A motor drive board sits in the end of a robot joint's cast aluminium housing and needs a way to lose its heat. This part closes the space above the board and passes the heat to the casting.

All positions are from the joint's axis, with 0° toward the side branch. The housing has a recess of 170 mm, 3 mm deep, round a 164 mm hole. Three M4 screws on a 160 mm circle at 0°, 120° and 240° come down through the plastic cap above into bosses level with the recess's floor, and clamp the stack. The cap's gasket needs a flush surface.

An aluminium block, 16 x 40 mm, rises from the transistors. Its middle is 25 mm out at 0°, with two M4 threads 12 mm to either side. Power plugs stand at 45 mm radius, at ±32° and 0°. Their leads pass over the board's rim, at 56 mm, on that side. More cables come up through the middle in a 20 mm grommet. 600 a year.

Heat enters at the block and must leave at the rim, so the part wants to be a solid, well-conducting disc. I choose 5052-H32 sheet, 3 mm thick: it fills the recess flush and needs only laser cutting and deburring. It stays bare, as the cap covers it.

The disc is 169.6 mm across, with 0.2 mm play all round, and rests on a ring 2.8 mm wide and on the three bosses. The cap's screws press it down there through three 4.5 mm holes; thermal paste fills the joint.

The plugs need a window. It begins 36 mm from the axis, 3 mm beyond the block, and ends at 75 mm radius, so the leads can drop past the board's rim. Two corner cut-outs clear the outer plugs. About 2.7 mm of metal remains between window and front screw hole. The far side stays whole, apart from the 20 mm middle hole and two screw holes, and carries most of the heat.

The model, in CadQuery:

```python
"""Large cover plate."""

import math
import cadquery as cq

CLEAR = {3: 3.4, 4: 4.5, 5: 5.5, 6: 6.6, 8: 9, 10: 11, 12: 13.5, 16: 17.5}

drum = 176
cap_screw = 4
tube_bore = 20
board_d = 112

HEAT_PLATE_T, HEAT_PLATE_RIM, PLUG_WINDOW_X = 3, 3, 36
HEAT_BLOCK_X = 25
POWER_SOCKETS = {"power in": -32, "power out": 32}  # their angles on a drive board
HEAT_BLOCK_SCREWS = [(0, -12), (0, 12)]


def polar(radius, angle):
    return radius * math.cos(math.radians(angle)), radius * math.sin(math.radians(angle))


cap_spots = [polar(drum / 2 - 1.5 * cap_screw - 2, 120 * i) for i in range(3)]
socket_radius = board_d / 2 - 11  # where a plug stands on the drive board

# for the plugs and their leads
window_r = drum / 2 - 13
window_y = math.sqrt(window_r**2 - PLUG_WINDOW_X**2)
power_in, power_out = POWER_SOCKETS["power in"], POWER_SOCKETS["power out"]
plugs = (
    cq.Workplane("XY")
    .polarArray(socket_radius, power_in, power_out - power_in, 2)
    .rect(14, 24)
    .extrude(HEAT_PLATE_T)
)
window = (
    cq.Workplane("XY")
    .moveTo(PLUG_WINDOW_X, -window_y)
    .threePointArc((window_r, 0), (PLUG_WINDOW_X, window_y))
    .close()
    .extrude(HEAT_PLATE_T)
    .union(plugs)
    .edges("|Z")
    .fillet(2)
)

plate = (
    cq.Workplane("XY")
    .circle(drum / 2 - HEAT_PLATE_RIM - 0.2)
    .circle(tube_bore / 2)
    .pushPoints(cap_spots + [(HEAT_BLOCK_X + x, y) for x, y in HEAT_BLOCK_SCREWS])
    .circle(CLEAR[4] / 2)
    .extrude(HEAT_PLATE_T)
    .cut(window)
)

result = plate
```
